A key lock in a filing cabinet has to raise a lock bar by 16 mm in a quarter turn, and this piece goes between the two. It sits on the rear end of the lock's plug, on a 6.5 mm square drive with an M4 screw. Distances are from the plug's axis and from the rear face of the washer that the piece bears against. The bar's arm is a level steel strip 2 mm thick, 8.7 to 10.7 mm behind that face; its lower edge is 12 mm below the axis when unlocked. The washer is 16 mm across and presses with 54 N. The bar weighs about 2.5 N, and pulls on the drawers never reach this piece. An open drawer holds the bar down, the upper one after 1.5 mm of rise; a key turned then puts the hand's whole torque on this piece, and a firm hand gives about 1 N·m. 20,000 a year.

The arm passes 8.7 mm behind the lock, so a flat 2 mm cam would miss it by 6.7 mm. The cam is therefore a small crank with its finger folded to the rear. The finger is 16 mm long and reaches 5 mm past the arm.

Unlocked, the finger hangs down with its inner face 14 mm from the axis, 2 mm clear of the arm. After a quarter turn it stands level with the axis, and its upper edge, half of its 8 mm width, is 4 mm above it. The arm has risen 12 + 4 = 16 mm. The bar then pushes back with 2.5 × 15 = 38 Nmm, which 2 mm steel hardly feels.

The hard case is a key turned while the upper drawer is open. The finger meets the held bar after 28°, and 1 N·m on a lever of 10 mm makes 100 N. Of this, 88 N pulls the finger outward, 8.7 mm behind the middle of the plate: 88 × 8.7 = 770 Nmm on the neck of 8 × 2 mm, or 144 MPa, and bending in the plane of the plate adds 30 MPa. Together that is 174 MPa. DC01 may yield from 140 MPa, and a finger of it could bend. The cam is therefore made of HC340LA, which yields at 340 MPa or more, nearly twice the stress.

A 16 mm square plate covers the washer, and its 6.7 mm square hole fits the drive with little play. The piece is stamped from 2 mm HC340LA and folded, a little too far at first because this steel springs back more than DC01; then it is tumbled to take off burrs, and zinc plated.

CAD program (OpenSCAD, mm):

```openscad
// Cam, of HC340LA steel. The origin is on the plug's axis, at the washer's rear face; +X is down when unlocked, and -Z is to the rear.

$fn = 96;

HEIGHT = 720;
RIM = 34;
LOCK_Z = HEIGHT - RIM / 2;
DRIVE = 6.5;
// a crank, its finger folded to the rear
CAM_W = 16;
CAM_T = 2;
FINGER_W = 8;
FINGER_L = 16;
BAR_R = 1.6;
CAM_GAP = 2;
LOCK_LIFT = 16;
ARM_Z = LOCK_Z + FINGER_W / 2 - LOCK_LIFT;
CAM_L = LOCK_Z - ARM_Z + CAM_GAP + CAM_T;

bend = BAR_R + CAM_T;  // outside radius of the fold
eps = 0.01;

// points of an arc about the fold's centre, from angle a to angle b
function fold(r, a, b, n = $fn / 4) = [
    for (i = [0 : n])
        let (t = a + (b - a) * i / n)
        [CAM_L - bend + r * cos(t), -bend + r * sin(t)]
];

module finger() {
    rotate([90, 0, 0])
        linear_extrude(FINGER_W, center = true)
            polygon(concat(
                [[CAM_W / 2 - eps, 0]],
                fold(bend, 90, 0),
                [[CAM_L, -FINGER_L], [CAM_L - CAM_T, -FINGER_L]],
                fold(BAR_R, 0, 90),
                [[CAM_W / 2 - eps, -CAM_T]]
            ));
}

module cam() {
    translate([0, 0, -CAM_T])
        linear_extrude(CAM_T)
            difference() {
                offset(r = 2) offset(delta = -2) square(CAM_W, center = true);
                square(DRIVE + 0.2, center = true);
            }
    finger();
}

cam();
```
